When a robot's sliding bumper is pushed in, this part must press a safety switch that sits higher up, inside a sensor bar. Sizes are from the robot's centreline and the floor. The bumper's arm is a flat steel plate, 5 mm thick; its inner face lies 78.5 mm from the centreline and spans heights 134 to 151. The switch's plunger is 7 mm across, points forward, and is centred 60 mm out and 170 high. It pushes back with 20 N. The way up is a slot in the bar's floor (heights 152 to 154), from 48 to 72 mm out, whose front edge lies 8 mm ahead of the plunger's end. The bumper moves 8 mm rearward, and its own stops take the crash load. It works outdoors; 400 are needed a year.

The part has to step inward from the arm and then up through the slot. One flat L does both, lasered from 5 mm mild steel, which welds to the steel arm without a bend or a bracket.

The foot runs from the arm's face at 78.5 mm inward, between heights 140 and 151, so it stays 1 mm under the bar's floor. The upright is 16 mm wide, centred on the plunger, and leaves 4 mm each side in the slot for a bumper that sits off centre. Its 5 mm thickness leaves 3 mm to the slot's front edge. The top at 177 covers the plunger with 3.5 mm to spare.

The switch's 20 N bends the foot at its weld over 18.5 mm: 370 N mm on 11 x 5 mm, or 8 MPa, with about as much again from twist. It hardly flexes, so the switch opens where it was set. Corners are rounded to 1 mm, and the piece is tumbled, welded on and powder coated.

The model, in CadQuery:

```python
"""Bumper finger. Flat: x is the distance from the robot's centreline, y the height above the floor, and z = 0 the middle of the plate's thickness. It is welded inside the arm, and reaches up into the sensor bar to its switch."""

import cadquery as cq

TRACK = 440
KING_Y = TRACK / 2
SHEET = 2
WELL_R = 145  # wheel well, about the kingpin
SPINE_Y = KING_Y - WELL_R - SHEET
BUMPER_ARM_T = 5
BUMPER_PLAY = 0.5
BUMPER_WASHER = 3  # room for a spacer washer between the wheel well's wall and the arm
SWITCH_Y = 60
SWITCH_Z = 170
FINGER_W = 16
FINGER_FOOT = 140
BAR_Z = (152, 205)

ARM_Y = SPINE_Y + SHEET + BUMPER_WASHER + BUMPER_PLAY

near, far, top = SWITCH_Y - FINGER_W / 2, SWITCH_Y + FINGER_W / 2, SWITCH_Z + 7
finger = (
    cq.Workplane("XY")
    .workplane(offset=-BUMPER_ARM_T / 2)
    .polyline([(near, FINGER_FOOT), (ARM_Y, FINGER_FOOT), (ARM_Y, BAR_Z[0] - 1), (far, BAR_Z[0] - 1), (far, top), (near, top)])
    .close()
    .extrude(BUMPER_ARM_T)
    .edges("|Z")
    .fillet(1)
)

result = finger
```
